We need the strip that carries a line-sensor bar ahead of a small racing robot. Two run side by side, so that makes 400 a year.

Take the rear screw's axis as datum, x forward. At x = 0 an M2 screw clamps the strip flat under the main circuit board, whose edge lies about 4 mm ahead. At x = 108 mm an M2 stud clamps the sensor bar under the strip. Both boards are 1.6 mm glass-epoxy, ordered in panels. Teams will want to shorten the 108 mm by up to 15 mm in small steps.

The nose rests on the track and pushes up at the stud with 0.6 N at worst. If the front end bends up more than 6.2 mm, the robot's skirt touches the track. Foam begins 4 mm inboard of the screw axis, and the strip may be 2 mm thick at most. Keep it light, since it sits far out in front.

The strip has to be thin, light and stiff enough in bending. FR4 suits that, and at 1.6 mm it can be routed in the same panel as the boards.

It is 116 x 7 mm, which leaves 0.5 mm to the foam. Each end has four 2.2 mm holes at 3.1 mm pitch. Using the inner ones shortens the span in 3.1 mm steps, by up to 18.6 mm.

At a hole 4.8 mm of width remains, so the stress is at most 0.6 x 108/(4.8 x 1.6²/6) = 32 MPa, far below what the laminate bears. Stiffness decides instead. A solid strip would bend 0.6 x 108³/(3 x 22,000 x 2.39) = 4.8 mm. The holes and the four 10.4 x 2.4 mm slots bring that to about 6 mm. This is only just inside the limit, so it must be measured on the first robot.

The model, in build123d:

```python
"""Rail.

The origin lies in the middle of the underside, so the rear screw's axis is at x = -54 and the stud's at x = 54.
"""

from build123d import *

LEFT, RIGHT = -1, 1
SIDES = (LEFT, RIGHT)
M2_CLEAR = 2.2
LAMINATE = 1.6
RAIL_W = 7.0
RAIL_L = 116.0
RAIL_CORNER_R = 1.0
RAIL_SPAN, RAIL_HOLES, RAIL_HOLE_PITCH = 108.0, 4, 3.1
RAIL_SLOT_L, RAIL_SLOT_W, RAIL_SLOT_X = 10.4, 2.4, (21.0, 35.5)

with BuildPart() as rail:
    with BuildSketch():
        RectangleRounded(RAIL_L, RAIL_W, RAIL_CORNER_R)
        with Locations(*((end * (RAIL_SPAN / 2 - k * RAIL_HOLE_PITCH), 0) for end in SIDES for k in range(RAIL_HOLES))):
            Circle(M2_CLEAR / 2, mode=Mode.SUBTRACT)
        with Locations(*((end * x, 0) for end in SIDES for x in RAIL_SLOT_X)):
            SlotOverall(RAIL_SLOT_L, RAIL_SLOT_W, mode=Mode.SUBTRACT)
    extrude(amount=LAMINATE)

result = rail.part
```
